Signal lights wrap round the four lower corners of an indoor vehicle. Each needs a translucent blue window with an LED strip behind it.

- Datum: the centre of the corner's curve, seen from above. The skin's outer radius is 70 mm, and the window must be flush with it.
- The opening covers the quarter curve, plus 8 mm of straight skin at one end and 18 mm at the other. Left and right corners are mirrored.
- The opening is 12 mm high. Above it lies the underside of an 8 mm aluminium ledge, which can be tapped.
- The LED strip is 10 mm high and 2 mm thick, sticks to the window's inner face and draws 1 W.
- The window carries no load beyond knocks.
- 400 a year.

Seen from above, the window is a quarter ring of constant height, so it can be cut from acrylic sheet. The cut edge becomes the lit face, and a laser leaves it smooth. At 400 a year no mould is needed.

The ring is 16 mm deep: outer radius 70 mm to match the skin, inner radius 54 mm. That leaves room for two 3.4 mm screw holes in the middle of its depth, at a radius of 62 mm and near the two ends of the curve. M3 screws hang it from the ledge. Each end stops 0.3 mm short of the opening. The lens is 11.7 mm high, which leaves the same gap between its underside and the skin. At 12 mm it would fill the opening, and cast sheet sold as 12 mm can be over 1 mm thicker or thinner. A thicker lens would stand on the skin below and hold the ledge up. 12 mm sheet may also be too thin for 11.7 mm, so 15 mm sheet is milled to 11.7 mm before it is cut.

The straight ends differ in length, so left and right corners would normally need two parts. Both faces are flat and the holes run straight through without a counterbore. Turned over, a left lens is a right one, and all four are the same piece.

The model, in build123d:

```python
"""Corner lens, drawn where the front left one sits. The origin is on the ground under the vehicle's middle, with the front toward -y and z up.
The centre of the corner's curve is at x = 200, y = -305, and the lens's underside at z = 156.3."""

import math
from dataclasses import dataclass
from build123d import *

HALF_W = 270
HALF_L = 375
CORNER = 70
LEDGE_Z = 176
LEDGE_T = 8
LENS_H, LENS_X, LENS_Y, LENS_W = 12, 192, 287, 16  # the first is the opening's height
LENS_GAP = 0.3  # between the lens and the skin below
PITCH = {2.5: 0.45, 3: 0.5, 4: 0.7, 5: 0.8, 6: 1, 8: 1.25, 10: 1.5}
CLEAR = {2.5: 2.9, 3: 3.4, 4: 4.5, 5: 5.5, 6: 6.6, 8: 9, 10: 11}
HEAD = {2.5: 4.5, 3: 5.5, 4: 7, 5: 8.5, 6: 10, 8: 13, 10: 16}
UP = (0, 0, 1)


def polar(r, angle, z=0.0):
    return Vector(r * math.cos(math.radians(angle)), r * math.sin(math.radians(angle)), z)


def contour(points):
    """The corners of a closed outline, as (u, v, middle of the arc that leads there or None).
    A third number breaks that corner: positive a chamfer, negative a radius."""
    out = []
    for k, (u, v, *size) in enumerate(points):
        if not size or not size[0]:
            out.append((u, v, None))
            continue
        here = Vector(u, v)
        a, b = ((Vector(*points[n % len(points)][:2]) - here).normalized() for n in (k - 1, k + 1))
        half = math.radians(a.get_angle(b)) / 2
        leg = size[0] if size[0] > 0 else -size[0] / math.tan(half)
        middle = here + (a + b).normalized() * (-size[0] * (1 / math.sin(half) - 1))
        start, end = here + a * leg, here + b * leg
        out += [(start.X, start.Y, None), (end.X, end.Y, (middle.X, middle.Y) if size[0] < 0 else None)]
    return out


def outline(points, plane=Plane.XY):
    """A sketch of one closed outline."""
    corners = contour(points)
    with BuildSketch(plane) as sketch:
        with BuildLine():
            for (u0, v0, _), (u, v, middle) in zip(corners[-1:] + corners, corners):
                if middle:
                    ThreePointArc((u0, v0), middle, (u, v))
                elif math.hypot(u - u0, v - v0) > 1e-6:
                    Line((u0, v0), (u, v))
        make_face()
    return sketch.sketch


def folded(path, t, r):
    """The section of a sheet: one face follows the path, the metal lies to its left, and each corner has the inside radius r."""
    points = [Vector(*p) for p in path]
    ways = [(b - a).normalized() for a, b in zip(points, points[1:])]
    near, far = [], []
    for p, a, b in zip(points, ways[:1] + ways, ways + ways[-1:]):
        q, left = p + Vector(-a.Y - b.Y, a.X + b.X) * (t / (1 + a.dot(b))), a.cross(b).Z
        bend = abs(left) > 1e-6
        near.append((p.X, p.Y, -(r + t * (left > 0)) * bend))
        far.append((q.X, q.Y, -(r + t * (left < 0)) * bend))
    return near + far[::-1]


def slab(points, plane, t, mode=Mode.ADD):
    """Extrudes an outline along its plane's normal."""
    extrude(outline(points, plane), amount=t, dir=plane.z_dir, mode=mode)


@dataclass(frozen=True)
class Drilling:
    """A hole from a point on a face. depth is at the full diameter; a blind one ends in the drill's point."""

    at: Vector
    along: Vector
    d: float
    depth: float
    tap: float = 0
    thread: float = 0
    fine: float = 0  # pitch, where it isn't the coarse one
    sink: float = 0
    spot: tuple = ()  # counterbore: diameter, depth
    ream: bool = False
    blind: bool = False

    pitch = property(lambda h: h.fine or PITCH[h.tap])


def plain(at, along, d, depth, **more):
    return Drilling(Vector(at), Vector(along).normalized(), d, depth, **more)


def clear(at, along, m, depth, sunk=None, spot=0):
    """A clearance hole, countersunk with the head so far under the face, or counterbored so deep."""
    return plain(at, along, CLEAR[m], depth, sink=0 if sunk is None else 2.24 * m + 2 * sunk, spot=(math.ceil(HEAD[m] + 0.4), spot) if spot else ())


def drill(holes):
    """Cuts holes from the piece in work. Threads are plain, at their major diameter."""
    cutters = []
    for h in holes:
        side = [(h.d, -0.6)]
        if h.tap:
            side = [(h.tap, -0.6), (h.tap, h.thread), (h.d, h.thread)] if h.blind else [(h.tap, -0.6)]
        elif h.sink:
            side = [(h.sink, -0.6), (h.sink, 0), (h.d, (h.sink - h.d) / 2)]
        elif h.spot:
            side = [(h.spot[0], -0.6), h.spot, (h.d, h.spot[1])]
        end = [(h.d, h.depth), (0, h.depth + 0.3 * h.d)] if h.blind else [(side[-1][0], h.depth + 0.1), (0, h.depth + 0.1)]
        section = Face(Wire.make_polygon([(d / 2, 0, z) for d, z in [(0, -0.6), *side, *end]]))
        cutters.append(Solid.revolve(section, 360, Axis.Z).moved(Plane(h.at, z_dir=h.along).location))
    if cutters:
        add(cutters, mode=Mode.SUBTRACT)


LENS_Z = LEDGE_Z - LEDGE_T - LENS_H


def lens_points(z):
    r, centre = CORNER - LENS_W / 2, Vector(HALF_W - CORNER, CORNER - HALF_L, z)
    return [centre + polar(r, -angle) for angle in (12, 78)]


def lens_outline(outside, inside):
    """A quarter ring with straight ends, between two depths under the skin. It is the front left one."""
    x, y, end = HALF_W - outside, outside - HALF_L, 0.3
    return folded([(LENS_X + end, y), (x, y), (x, -LENS_Y - end)], inside - outside, CORNER - inside)


def lens_screws():
    return [clear(p, UP, 3, LENS_H - LENS_GAP) for p in lens_points(LENS_Z + LENS_GAP)]


with BuildPart() as lens:
    slab(lens_outline(0, LENS_W), Plane.XY.offset(LENS_Z + LENS_GAP), LENS_H - LENS_GAP)
    drill(lens_screws())

result = lens.part
```
